Some customers of our 690 V switch add a signalling switch later. It needs a mounting base on the front of the housing, beside the mechanism cover, and every switch leaves the factory with that base: 2,000 a year.

The housing face has two blind holes, 5.3 mm across and 2.5 mm deep. Take the point midway between them as datum. One hole is 8.5 mm left and 5.5 mm up, the other 8.5 mm right and 5.5 mm down. The cover's side wall stands 12.5 mm to the right.

The added switch sits on top of the base, held by two small thread-forming screws. Its lever reaches to the right through a slot in the cover, centred 9.5 mm above the datum, and must meet a moving pin whose end stands 16.2 mm off the housing face. The lever has to pass over the base.

The base carries only this light switch. It can be touched, so it must insulate, and it should not feed a fire. Indoors, up to 40 °C.

A part that can be touched, carries almost nothing and must insulate is a plastic moulding; PC-ABS V0 is flame retardant as well. It is an open-backed box with 2 mm side walls and 1° of draft, injection moulded.

The height is 10 mm. The pin's end then stands 6.2 mm above the top, so a lever passing over the cap can still meet it. The width is 24.5 mm, which leaves 0.25 mm to the cover wall; the cap is 32 mm tall.

Two 5 mm pegs run from the roof to 2 mm beyond the rim. They drop into the housing's blind holes, place the cap and are glued there, so no screw has to enter the housing. The pegs lie point-symmetrically, and the cap fits either way up.

Each peg has a 2.6 mm hole right through, open at the top, for the added switch's screws. The screws can thus grip the full length of a peg, not just a thin roof. A band 21 mm high across the top is recessed by 0.4 mm.

The model, in FreeCAD:

```python
"""Auxiliary cap."""

import math

import FreeCAD as App
import Part
from FreeCAD import Vector

DRAFT = 0.5
CORNER = 1.5
COVER_DRAFT = 1
CAP_W = 24.5
CAP_H = 32
CAP_T = 10
CAP_WALL = 2
CAP_HOLES = ((-8.5, 5.5), (8.5, -5.5))
CAP_FIELD, CAP_RECESS = 21, 0.4
CAP_PEG = 5


def outline(w, h, r, z):
    """A rectangle with rounded corners, centred on the Z axis."""
    x, y = w / 2 - r, h / 2 - r
    arcs = []
    for i, (cx, cy) in enumerate(((x, y), (-x, y), (-x, -y), (x, -y))):
        circle = Part.Circle(Vector(cx, cy, z), Vector(0, 0, 1), r)
        arcs.append(Part.ArcOfCircle(circle, i * math.pi / 2, (i + 1) * math.pi / 2))
    edges = []
    for i, arc in enumerate(arcs):
        following = arcs[(i + 1) % 4]
        edges.append(arc.toShape())
        edges.append(Part.LineSegment(arc.EndPoint, following.StartPoint).toShape())
    return Part.Wire(edges)


def prism(w, h, z0, z1, r=CORNER, draft=DRAFT):
    """The outline at z0, drawn to z1 and narrowing by the draft."""
    inset = abs(z1 - z0) * math.tan(math.radians(draft))
    start = outline(w, h, r, z0)
    end = outline(w - 2 * inset, h - 2 * inset, r - inset, z1)
    return Part.makeLoft([start, end], True, True)


def peg(d, z0, z1, x, y, draft=DRAFT):
    """A round peg from z0 down to z1, narrowing by the draft."""
    length = z0 - z1
    end_radius = d / 2 - length * math.tan(math.radians(draft))
    return Part.makeCone(d / 2, end_radius, length, Vector(x, y, z0), Vector(0, 0, -1))


cap = prism(CAP_W, CAP_H, 0, CAP_T, 2, COVER_DRAFT)
top_edges = [e for e in cap.Edges if e.CenterOfMass.z > CAP_T - 0.01]
cap = cap.makeFillet(1, top_edges)
cap = cap.cut(prism(CAP_W - 2 * CAP_WALL, CAP_H - 2 * CAP_WALL, 0, CAP_T - CAP_RECESS - CAP_WALL, 1, COVER_DRAFT))
cap = cap.cut(prism(2 * CAP_W, CAP_FIELD, CAP_T, CAP_T - CAP_RECESS))
cap = cap.multiFuse([peg(CAP_PEG, CAP_T - 1, -2, x, y) for x, y in CAP_HOLES]).removeSplitter()
for x, y in CAP_HOLES:
    cap = cap.cut(peg(2.6, CAP_T, -2, x, y))

result = cap
Part.show(result)
```
